Two scissor blades, driven by air and closing about once a second, need a pivot that carries 1,300 N and needs no setting by feel. Measured from the plane where the blades meet, the fixed hub is 3.5 mm thick on one side with a 6.2 mm ground hole, chamfered 0.4 mm at that plane, followed by a 0.8 mm washer and a standard M6 nut 5.2 mm high, tightened to 6 N m; on the other side the moving hub, also 3.5 mm thick with a 9 mm ground bore, chamfered 0.3 mm at both ends, turns through 25° and is followed by a 12 x 17 x 1 mm thrust washer and a 12.2 x 16 mm wave washer that must be held at 1.0 mm height. The moving hub must stay free however tight the nut is, yet lift only a few hundredths of a millimetre in a heavy cut; assembly has a 1.6 x 10 mm screwdriver to hold the pivot, and 4,000 are needed a year.

If the nut may be tight while one hub turns, it must clamp only the other hub. I therefore turn a shoulder bolt. Its 6.19 mm pilot centres it in the fixed hub, and the shoulder seats in the plane between the blades.

The journal is 8.97 mm across, for 0.03 mm of play. With 2.9 mm bearing between the bore's chamfers, 1,300 N gives 50 MPa. That calls for a hard, ground surface, so the 16MnCr5 is case hardened everywhere but on the thread.

Next to the journal an 11.9 mm collar centres both washers. It ends 0.03 mm short of the moving hub, which limits lift. The 16 mm head covers the wave washer and sits 5.5 mm from the shoulder, which holds the washer at 1.0 mm. A slot 1.8 mm wide takes the screwdriver. The thread starts 0.9 mm before the nut, so the nut can draw the shoulder home.

The model, in CadQuery:

```python
"""Pivot bolt. The origin lies under the head; the shank points to +Z."""

import cadquery as cq

HALF = 3.5  # thickness of a blade and its hub
PILOT_HOLE_D = 6.2
BORE_D = 9  # H6
THREAD_D = 6
NUT_HEIGHT = 5.2
NUT_WASHER = (6.5, 11.5, 0.8)  # bore, outside, thickness; former JIS small series
THRUST_WASHER = (12, 17, 1)
WAVE_FITTED = 1
HEAD_D, HEAD_HEIGHT, HEAD_CHAMFER = 16, 2.5, 0.5
SLOT_WIDTH, SLOT_DEPTH = 1.8, 1.6  # for an ISO 2380 screwdriver of 1.6 x 10, which holds the bolt while the nut is tightened
GRIP = WAVE_FITTED + THRUST_WASHER[2] + HALF  # head to the shoulder, which lies in the shear plane
END_PLAY = 0.03  # between collar and moving hub; the journal's length and the hub's thickness are each ground within 0.005
COLLAR_D, COLLAR_END = THRUST_WASHER[0] - 0.1, GRIP - HALF - END_PLAY  # centres both washers
JOURNAL_D, JOURNAL_ROOT_R = BORE_D - 0.03, 0.2
PILOT_D, PILOT_END, PILOT_ROOT_R = PILOT_HOLE_D - 0.01, GRIP + 2.4, 0.3
STEP_CHAMFER = 0.3  # lead-in on each step of the bolt
BOLT_LENGTH, TIP_CHAMFER = GRIP + HALF + NUT_WASHER[2] + NUT_HEIGHT + 0.2, 0.7  # ends just past the nut

head, collar, journal, pilot, thread = (d / 2 for d in (HEAD_D, COLLAR_D, JOURNAL_D, PILOT_D, THREAD_D))
bolt = (
    cq.Workplane("XZ")
    .moveTo(0, -HEAD_HEIGHT)
    .lineTo(head - HEAD_CHAMFER, -HEAD_HEIGHT)
    .lineTo(head, HEAD_CHAMFER - HEAD_HEIGHT)
    .lineTo(head, -STEP_CHAMFER)
    .lineTo(head - STEP_CHAMFER, 0)
    .lineTo(collar + JOURNAL_ROOT_R, 0)
    .tangentArcPoint((collar, JOURNAL_ROOT_R), relative=False)
    .lineTo(collar, COLLAR_END - STEP_CHAMFER)
    .lineTo(collar - STEP_CHAMFER, COLLAR_END)
    .lineTo(journal + JOURNAL_ROOT_R, COLLAR_END)
    .tangentArcPoint((journal, COLLAR_END + JOURNAL_ROOT_R), relative=False)
    .lineTo(journal, GRIP - STEP_CHAMFER)
    .lineTo(journal - STEP_CHAMFER, GRIP)
    .lineTo(pilot + PILOT_ROOT_R, GRIP)
    .tangentArcPoint((pilot, GRIP + PILOT_ROOT_R), relative=False)
    .lineTo(pilot, PILOT_END - STEP_CHAMFER)
    .lineTo(thread, PILOT_END)
    .lineTo(thread, BOLT_LENGTH - TIP_CHAMFER)
    .lineTo(thread - TIP_CHAMFER, BOLT_LENGTH)
    .lineTo(0, BOLT_LENGTH)
    .close()
    .revolve(360, (0, 0, 0), (0, 1, 0))
)
slot = cq.Workplane("XY").workplane(offset=-HEAD_HEIGHT).rect(2 * HEAD_D, SLOT_WIDTH).extrude(SLOT_DEPTH)

result = bolt.cut(slot)
```
